A level shelf sticks out behind a router's upright carriage plate and carries a rack drive. Design the brace that ties shelf to plate; one stands at each side of the shelf, so 80 a year.

Datum is the corner where the shelf's top meets the plate's back. The shelf is 360 mm wide, 382 mm deep and 20 mm thick. The plate is also 20 mm thick and rises 166 mm above the shelf. Clear holes for M6 screws are in the plate at 52 and 127 mm up, and in the shelf at 40 and 230 mm back, all 7.5 mm in from the shelf's side edge. The drive pushes the shelf up or down with about 1.5 kN, 113 mm behind the plate, shared by both braces. A sheet cover lies against your outer face, with M6 screws at 60 and 210 mm back, both 24 mm up.

Each brace takes about 0.75 kN at 113 mm, or 85 N m. The upper front screw sits 127 mm above the shelf, so it sees roughly 0.7 kN, which M6 in aluminium carries easily.

The part is a 15 mm plate of 6061-T6, milled to shape. 15 mm puts the screw line, 7.5 mm in, at the middle of the edge, and leaves 4.5 mm beside each M6 thread. The outer face ends flush with the shelf's side, where the cover can lie flat.

It is 255 mm long, to reach past the rear screw, and 150 mm high, below the plate's top. The upper edge slopes down to 45 mm at the back, where there is little moment left to carry.

The edge threads are 15 mm deep. Two M6 threads through the face hold the cover.

The model, in FreeCAD:

```python
"""Shelf cheek, the brace, drawn lying flat from the datum corner: x runs back, y up, z through its thickness.

So LEFT faces the plate, and FRONT faces the shelf.
"""

import FreeCAD as App
import Part
from FreeCAD import Vector

UP = Vector(0, 0, 1)
LEFT = Vector(-1, 0, 0)
FRONT = Vector(0, -1, 0)
CHEEK, CHEEK_TIP, CHEEK_UP, CHEEK_ALONG = (255, 150, 15), 45, (52, 127), (40, 230)
REAR_SCREWS = [(60, 24), (210, 24)]


def holes(points, d, depth, face=UP):
    return [Part.makeCylinder(d / 2, depth, Vector(*p), face * -1) for p in points]


def outline(points):
    return Part.Face(Part.makePolygon([Vector(x, y, 0) for x, y in points + points[:1]]))


length, h, t = CHEEK
cheek = outline([(0, 0), (length, 0), (length, CHEEK_TIP), (CHEEK_TIP, h), (0, h)]).extrude(Vector(0, 0, t))
cheek = cheek.cut(
    holes([(x, y, t) for x, y in REAR_SCREWS], 6, t)
    + holes([(0, v, t / 2) for v in CHEEK_UP], 6, 15, LEFT)
    + holes([(y, 0, t / 2) for y in CHEEK_ALONG], 6, 15, FRONT)
)

result = cheek
Part.show(result)
```
